We need the near-side grip face for a corkscrew's steel handle, 50,000 a year. Datum: lever hinge axis, x toward the tail, y toward the back, mm.

It beds on a flat steel plate and ends flush with the plate's edge, whose corners (x/y/radius) are -8.7/15/3, 11.5/19.8/120, 51.5/18.6/200, 94/8.4/120, 121.5/-10.6/32, 142.5/-10.2/10, 152/-21.3/6.5, 132/-28.6/32, 110/-21.6/85, 75.5/-2.1/54.

Pins stand out of the plate at (1, 11.5), (75, 5) and (138, -17.5). Each is a cone, 5.0 to 3.2 mm across over 0.8 mm, then a 3.2 mm end that is trimmed flush.

Below, keep clear of the lever. Its ears sweep a 5.8 mm radius about the datum. Folded, its edge reaches (11, 7.6), (28, 6.5) and (45, 0.5).

The hand pushes with up to 100 N near (122, -18). Hands are wet, and the tool is rinsed. It is a gift, so it should feel warm.

Mahogany feels warm and stands rinsing once it is oiled. It carries only the hand's push, spread over the whole plate, so 4.2 mm is thick enough.

The outline follows the plate round the back and tail. In front it leaves the plate and runs above the lever, passing 6.3 mm from the hinge, which clears the ears by 0.5 mm.

The face is routed from one side. Its edge is a quarter ellipse, 4.5 mm wide and 2.7 mm high, above a 1.5 mm upright side. That leaves no sharp corner in the palm and no undercut for the cutter.

The back stays flat for glue. Three 3.3 mm holes take the 3.2 mm pin ends with room for glue. Each is countersunk from the back to 5.4 mm at 90°, so the pin's cone does not hold the wood off the plate.

The part in FreeCAD (millimetres):

```python
"""Near scale."""

from math import cos, radians, sin, sqrt

import FreeCAD as App
import Part
from FreeCAD import Vector

PINS = (1, 11.5), (75, 5), (138, -17.5)
BACK = [(-8.7, 15, 3), (11.5, 19.8, 120), (51.5, 18.6, 200), (94, 8.4, 120), (121.5, -10.6, 32), (142.5, -10.2, 10),
        (152, -21.3, 6.5), (132, -28.6, 32), (110, -21.6, 85), (75.5, -2.1, 54)]
WOOD_EDGE = [(56, -2, 8), (29, 10.2, 66), (-7.1, 5.4, 2)]
WOOD, CROWN_WIDTH, CROWN_HEIGHT = 4.2, 4.5, 2.7  # the scales' edges are quarter ellipses
COLLAR_SEAT = 5.4
WOOD_HOLE = 3.3


def directions(corners):
    """Each corner with the unit directions into it and out of it."""
    for before, (x, y, radius), after in zip(corners[-1:] + corners, corners, corners[1:] + corners[:1]):
        corner = Vector(x, y, 0)
        a = (corner - Vector(before[0], before[1], 0)).normalize()
        b = (Vector(after[0], after[1], 0) - corner).normalize()
        yield corner, radius, a, b


def outline(corners, z=0):
    """The closed wire through a list of rounded corners."""
    arcs = []
    for corner, radius, a, b in directions(corners):
        corner = corner + Vector(0, 0, z)
        half = sqrt((1 + a.dot(b)) / 2)  # cosine of half the turn
        trim = radius * sqrt(1 - half**2) / half
        middle = corner + (b - a).normalize() * (radius / half - radius)
        arcs.append((corner - a * trim, middle, corner + b * trim))

    edges = []
    for (start, middle, end), following in zip(arcs, arcs[1:] + arcs[:1]):
        edges.append(Part.Arc(start, middle, end).toShape())
        edges.append(Part.LineSegment(end, following[0]).toShape())
    return Part.Wire(edges)


def inset(corners, by):
    """A clockwise outline moved inward."""
    moved = []
    for corner, radius, a, b in directions(corners):
        shift = Vector(a.y + b.y, -a.x - b.x, 0) * (by / (1 + a.dot(b)))
        moved.append((corner.x + shift.x, corner.y + shift.y,
                      max(radius + (by if a.cross(b).z > 0 else -by), 0.3)))
    return moved


def crown(angle):
    """Inset and height of a scale's edge, from its side (0) to its face (90)."""
    return CROWN_WIDTH * (1 - cos(radians(angle))), WOOD - CROWN_HEIGHT * (1 - sin(radians(angle)))


def make_near_scale():
    scale = Part.Face(outline(BACK + WOOD_EDGE)).extrude(Vector(0, 0, WOOD - CROWN_HEIGHT))
    levels = [crown(angle) for angle in range(0, 91, 15)]
    sections = [outline(inset(BACK + WOOD_EDGE, by), z) for by, z in levels]
    edge = Part.makeLoft(sections, True, False, False, 8)
    scale = scale.fuse(edge)

    # countersunk from below
    for x, y in PINS:
        scale = scale.cut(Part.makeCylinder(WOOD_HOLE / 2, WOOD + 2, Vector(x, y, -1)))
        scale = scale.cut(Part.makeCone(COLLAR_SEAT / 2, 0, COLLAR_SEAT / 2, Vector(x, y, 0)))
    return scale.removeSplitter()


result = make_near_scale()
Part.show(result)
```
